A toy robot's head wears a round cap over each ear, like headphones. The head is two shells, front and rear, that close on the ears' axis and are screwed together.

Distances are along that axis from the head's centre:
- The shells form a round window Ø34.8 from 40 mm outward. The head's flat side is at 41.5 mm.
- Behind the window is a groove, Ø38.4, from 38.5 to 39.9 mm. Inside that the opening is Ø33.4.
- The cap goes in while the head is open, and must not come off afterwards under a child's fingers.
- It meets the floor when the robot falls on its side.
- It should look like a full, rounded earphone, and weigh little.
- 200,000 a year.

The head closes round the cap, so the shells themselves can hold it, with no screw or glue. A flange Ø37 and 1.2 mm thick lies in the 1.4 mm groove and reaches 1.1 mm past the window's edge all round.

I mould it in black ABS, which is tough enough for falls. The body is Ø34.6, 0.1 mm clear of the window all round, and curves in to a Ø16.6 hub whose face is 50 mm from the head's centre. A shallow ring is sunk in that face. The inside is hollow and open toward the head, with walls mostly 1.5 to 2 mm thick. That saves weight and avoids sink marks on the visible side.

Everything narrows outward from the flange, so the mould opens along the axis without slides. The gate sits on the flange's rim, where the groove leaves 0.7 mm for its stub.

CAD program (build123d, mm):

```python
"""Ear cap."""

from functools import cache
from build123d import *

THIN = 1.5
EAR_D = 34.6
EAR_FLANGE_D = 37
EAR_FLANGE = (38.6, 39.8)
EAR_TIP = 50
EAR_BOSS_D = 16.6


@cache
def make_ear_cap():
    r, (a, b), hub = EAR_D / 2, EAR_FLANGE, EAR_BOSS_D / 2
    with BuildPart() as ear:
        with BuildSketch():
            with BuildLine():
                Polyline((a, r - THIN), (a, EAR_FLANGE_D / 2), (b, EAR_FLANGE_D / 2), (b, r), (42.2, r - 0.1))
                ThreePointArc((42.2, r - 0.1), (45.2, 13.8), (47.6, hub + 0.2))
                Polyline((47.6, hub + 0.2), (EAR_TIP - 0.5, hub), (EAR_TIP, hub - 0.5), (EAR_TIP, 5.2), (EAR_TIP - 0.8, 4.9), (EAR_TIP - 0.8, 3.4), (EAR_TIP - 0.1, 3), (EAR_TIP - 0.1, 0),
                         (EAR_TIP - 2, 0), (EAR_TIP - 2, hub - 1.6), (46.4, hub - 1.2))
                ThreePointArc((46.4, hub - 1.2), (44, 12.9), (41.6, r - THIN - 0.1))
                Line((41.6, r - THIN - 0.1), (a, r - THIN))
            make_face()
        revolve(axis=Axis.X)
    return ear.part


result = make_ear_cap()
```
